Closure for a reusable one-litre laboratory bottle, taken off and put back many times a day with wet gloves. It must seal with the bottle upside down and, turned back one turn, let steam out while staying on.

Measured from the glass rim:
- neck thread GL45, 45 x 4 mm, right-hand, from 5 to 23.5 mm down; a collar begins 24 mm down
- bore 30 mm, its mouth rounded at 1.8 mm; the rim is flat from 33.6 to 36 mm across and is not ground
- a pouring ring round the rim, 36.8 mm inside and 41.3 mm outside, standing 0.9 mm up

It has to close and open with 3 N m at most, bear that torque, and come free within 3 turns. It meets water, ethanol, bleach, steam at 121 °C and storage at -20 °C. The yearly need is 200,000, at a low price and with no fitted seal.

With no fitted seal allowed, the cap itself has to seal on an unground rim. It is moulded in PP, which bears the steam and is cheap. A lip 0.7 mm thick plugs the bore, 0.2 mm oversize a side; at -20 °C about 0.11 mm of that is left. A 15° lead-in guides it. Outside it, a 1 mm seat lands on the rim's flat and stops the cap.

The ceiling is 2 mm above the rim, clear of the pouring ring. The thread engages 10 mm, or 2.5 turns. One turn lifts the cap 4 mm, and the lip, 2.8 mm deep in the neck, comes clear.

Forty-two ribs, 52.6 mm across, give wet gloves a hold. The band below is 55 mm across, and a 49 mm relief inside keeps its lower 4 mm about 3 mm thick.

The threaded core unscrews, so the thread runs out at the ceiling, and eight rim notches stop the cap turning with it. A dimple in the top sinks the gate scar.

CAD program (CadQuery, mm):

```python
"""Screw cap, open end down, from its own rim; shut, the glass rim is at z = 21.5.

BOTTLE_H and THREAD_Z1 are heights above the bottle's foot.
"""

from math import radians, tan
import cadquery as cq

BOTTLE_H = 225
BORE_D = 30
RIM_R = 1.8
THREAD_D, PITCH, TURNS = 45, 4, 2.5
THREAD_Z1 = 220
CAP_H, CAP_D, CAP_EDGE_R = 25.5, 50.6, 2.5
BAND_D, BAND_H, BAND_BEVEL = 55, 7, 1
RIBS, RIB_D, RIB_ROOT_R, OVER_RIBS = 42, 2.6, 0.6, 52.6
ROOF, DRAFT = 2, 0.6
MOUTH_D, MOUTH_H = 49, 4  # relief that keeps the band as thin as the skirt
HEADROOM = 2  # from the glass rim to the ceiling
LIP_T, LIP_LEAD, LIP_ANGLE = 0.7, 1, 15  # thin sealing lip that plugs the bore, and its lead-in
SQUEEZE = 0.2  # drawn as moulded: the bore bends the lip in so much a side
STOP_D, STOP_W = 34.8, 1  # seat that lands on the rim once the lip is home
NOTCHES, NOTCH_W, NOTCH_D, NOTCH_H = 8, 6, 51.4, 1.2  # the mould's stripper ring holds the cap by them
DIMPLE_D, DIMPLE_FLOOR_D, DIMPLE_H = 6, 3, 0.6  # sinks the gate's scar; the ceiling swells under it
CEILING = CAP_H - ROOF
CAP_Z = BOTTLE_H + HEADROOM - CEILING
CAP_THREAD_Z0 = THREAD_Z1 - TURNS * PITCH - CAP_Z
LIP_R, STOP_Z = BORE_D / 2 + SQUEEZE, CEILING - HEADROOM
SEAL_Z = STOP_Z - RIM_R  # where the lip bears, just inside the rounded mouth
TIP_R, TIP_Z = LIP_R - LIP_LEAD * tan(radians(LIP_ANGLE)), SEAL_Z - LIP_LEAD
LEAN = tan(radians(DRAFT))
CAP_ROOM = [
    (0, 0, 0), (MOUTH_D / 2, 0, 0), (MOUTH_D / 2 - MOUTH_H * LEAN, MOUTH_H, 1),  # mouth
    (THREAD_D / 2, CAP_THREAD_Z0, 0), (THREAD_D / 2, CEILING, 1),  # thread, which runs out at the ceiling
    ((STOP_D + STOP_W) / 2 + HEADROOM * LEAN, CEILING, 0.5), ((STOP_D + STOP_W) / 2, STOP_Z, 0),  # seat
    ((STOP_D - STOP_W) / 2, STOP_Z, 0), ((STOP_D - STOP_W) / 2 - HEADROOM * LEAN, CEILING, 0.5),
    (LIP_R + (CEILING - SEAL_Z) * LEAN, CEILING, 0.5), (LIP_R, SEAL_Z, 1), (TIP_R, TIP_Z, 0),  # sealing lip
    (LIP_R - LIP_T, TIP_Z, 0), (LIP_R - LIP_T - (CEILING - TIP_Z) * LEAN, CEILING, 0.5),
    (DIMPLE_D / 2 + ROOF, CEILING, 2), (DIMPLE_D / 2, CEILING - DIMPLE_H, 2), (0, CEILING - DIMPLE_H, 0),  # swell under the gate
]


def outline(points):
    """Face inside a half section with rounded corners."""
    corners = [p[:2] for p in points]
    sketch = cq.Sketch().polygon(corners + corners[:1])
    for x, z, r in points:
        if r:
            sketch = sketch.vertices(cq.selectors.NearestToPointSelector((x, z, 0))).fillet(r).reset()
    return sketch


def turned(points):
    """Solid of revolution about Z from a half section."""
    return cq.Workplane("XZ").placeSketch(outline(points)).revolve(360, (0, 0, 0), (0, 1, 0))


grip_h = CAP_H - BAND_H

# Ribbed grip
grip = (
    cq.Sketch()
    .circle(CAP_D / 2)
    .parray((OVER_RIBS - RIB_D) / 2, 0, 360, RIBS)
    .circle(RIB_D / 2)
    .reset()
    .clean()
    .vertices()
    .filter(lambda v: v.Center().Length < CAP_D / 2 + 0.01)
    .fillet(RIB_ROOT_R)
    .reset()
)
cap = cq.Workplane("XY", origin=(0, 0, BAND_H)).placeSketch(grip).extrude(grip_h, taper=DRAFT)

# Rounded top edge, into which the ribs run out
cap = cap.intersect(
    turned([(0, 0, 0), (BAND_D / 2, 0, 0), (OVER_RIBS / 2 - grip_h * LEAN, CAP_H, CAP_EDGE_R), (0, CAP_H, 0)])
)

# Band
cap = cap.union(
    turned([(0, 0, 0), (BAND_D / 2, 0, 0), (BAND_D / 2 - BAND_H * LEAN, BAND_H - BAND_BEVEL, 1),
            (BAND_D / 2 - BAND_BEVEL, BAND_H, 0), (0, BAND_H, 0)])
)

# Inside
cap = cap.cut(turned(CAP_ROOM))

# Notches in the rim
cap = cap.cut(
    cq.Workplane("XY")
    .polarArray(MOUTH_D / 2, 0, 360, NOTCHES)
    .rect(NOTCH_D - MOUTH_D, NOTCH_W)
    .extrude(NOTCH_H)
)

# Dimple round the gate
cap = cap.cut(
    turned([(0, CAP_H - DIMPLE_H, 0), (DIMPLE_FLOOR_D / 2, CAP_H - DIMPLE_H, 1), (DIMPLE_D / 2, CAP_H, 0), (0, CAP_H, 0)])
)

result = cap
```
